- Axle for one planet gear in an oil-filled gearbox.
- Datum: the carrier's rear face, from which the pin is pressed in.
- Hole: 7.97 across and 21.5 deep, through a 4 mm wall, a 12.5 mm window and 5 mm of the front wall. It ends at a stop with a 4 mm vent.
- The pin may not stand out of the rear face.
- In the window, a needle cage 8 x 11 x 10 rolls directly on it, between two loose washers with an 8.1 bore.
- Load: 926 N at peak, across the pin in the window and reversing; the gear turns on it at 1,600 rpm.
- Oil reaches the needles past the washers.
- 9,000 a year.

Needles roll on this surface, so it must be as hard as a bearing ring. 100Cr6 turned from bar, hardened through and ground centreless gives that over the whole length.

A plain cylinder suits centreless grinding and can be pressed in at any angle. It needs no oil drilling, because oil comes past the washers. At 8 mm it is 0.03 tight in both walls, which holds it without a clip. Its length of 21.5 brings it flush when it meets the stop.

The leading end tapers from 6.6 to 8 over 1.2 mm. After crossing the open window it has to find the washer and the second hole, and the taper guides it in. The rear edge is only broken by 0.3, to keep grip in the 4 mm wall.

Taken as a central load on a free span, 926 x 12.5 / 4 / 50.3 gives 58 MPa of bending.

The part in CadQuery (millimetres):

```python
"""Planet pin. It is plain, and goes in at any angle; oil reaches the needles past the washers.

z = 0 is the leading end, at the stop; the carrier's rear face is at z = 21.5.
"""

import cadquery as cq

PIN_D = 8
PIN_FLOOR = 1
TAPER_BEARING = (28, 52, 16)
SPACER = (TAPER_BEARING[0] + 0.1, 35, 8)
NUT_L, NUT_SETBACK = 10, 0.5
CONE_SPAN = (NUT_SETBACK + NUT_L, NUT_SETBACK + NUT_L + 2 * TAPER_BEARING[2] + SPACER[2])
CARRIER_SPAN = (CONE_SPAN[1], 73)
PIN_L = CARRIER_SPAN[1] - CARRIER_SPAN[0] - PIN_FLOOR

PIN_OUTSIDE = [(PIN_D - 1.4, 0), (PIN_D, 1.2), (PIN_D, PIN_L - 0.3), (PIN_D - 0.6, PIN_L)]

pin = (
    cq.Workplane("XZ")
    .polyline([(0, 0), *[(d / 2, z) for d, z in PIN_OUTSIDE], (0, PIN_L)])
    .close()
    .revolve(360, (0, 0, 0), (0, 1, 0))
)

result = pin
```
